- Joins two neighbouring posts at the top of a refuse grab's head. Six make a closed ring; 180 a year.
- Datum: the grab's vertical axis, p outward along the middle of the bay, u sideways, height 0 at the tie's top.
- The posts' facing sides lie 47.5 mm from rib planes that stand 30° either side of the bay's middle. At height 0 they reach from radius 204 to 299 mm along the rib; lower down they are cut back.
- The rams push each post pair inward with up to 37 kN as they close, and up to 45 kN at the safety valves' 210 bar, which puts the same force along each tie.
- A cover panel's lip lies on top, held by two M8 screws at p 321, u ±70. The panel's inner face is at p 360.
- Two guard forks, 44 × 12 mm in section, are welded underneath near p 339, u ±110, parallel to the ribs.
- In one bay, an M40 power inlet passes through at p 304, u 0. A terminal box hangs from two M6 screws at p 295, u ±68.
- Keep radius 211 mm clear for the power unit, whose cable gland reaches out furthest.

The tie is a strut first and a shelf second, so a flat plate does both jobs. It is laser-cut from 12 mm S355, then drilled and tapped in a jig.

Its slanted sides follow the post faces from p 225 to 275 and give about 58 mm of weld along the top on each side. The inner edge at p 225 stays clear of the power unit's way. Outside the posts the plate runs straight, then flares to 240 mm wide at p 350, so that the guard forks have plate above most of their length.

Only one bay needs the 40.5 mm inlet hole and the two 6.6 mm box holes, but every tie has them. One cutting file and one jig then serve all six.

The weakest section runs along the post: 58 × 12 = 696 mm². At 45 kN that is 65 N/mm², even if the tie carries the thrust alone. Through the inlet hole there are (125 − 40.5) × 12 = 1,014 mm². The two M8 threads have 12 mm of plate.

The model, in CadQuery:

```python
"""Tie. x is p and y is u; z counts from the underside, so the top, height 0 in the brief, is at z = 12."""

from math import cos, radians, sin
import cadquery as cq

TINES = 6
PITCH = 360 / TINES
CLEAR = {4: 4.5, 6: 6.6, 8: 9, 10: 11, 12: 13.5, 16: 17.5}  # ISO 273, medium
INLET_P = 304
INLET_M = 40
EAR_T = 25
POST_OUT = 290
POST_GAP = 45
TIE_T = 12
TIE_IN = 225
TIE_OUT = 350
TIE_KNEE, TIE_HALF = 324, 120
PANEL_TOP_P = 365
PANEL_SCREW_IN = 44
PANEL_SCREW_U = 70
BOX_P = 295
BOX_SCREW_U = 68
SIDES = (-1, 1)


def bay_half(p):
    """Half the room between two ribs' posts."""
    return (p * sin(radians(PITCH / 2)) - POST_GAP / 2 - EAR_T) / cos(radians(PITCH / 2))


post_end = POST_OUT * cos(radians(PITCH / 2)) + (POST_GAP / 2 + EAR_T) * sin(radians(PITCH / 2))
edge = [(TIE_IN, bay_half(TIE_IN)), (post_end, bay_half(post_end)), (TIE_KNEE, bay_half(post_end)), (TIE_OUT, TIE_HALF)]
tie = (
    cq.Workplane("XY")
    .polyline([(p, -u) for p, u in edge] + edge[::-1])
    .close()
    .extrude(TIE_T)
    .faces(">Z")
    .workplane(origin=(0, 0, TIE_T))
    .pushPoints([(PANEL_TOP_P - PANEL_SCREW_IN, s * PANEL_SCREW_U) for s in SIDES])
    .hole(8)
    .pushPoints([(BOX_P, s * BOX_SCREW_U) for s in SIDES])
    .hole(CLEAR[6])
    .pushPoints([(INLET_P, 0)])
    .hole(INLET_M + 0.5)
)

result = tie
```
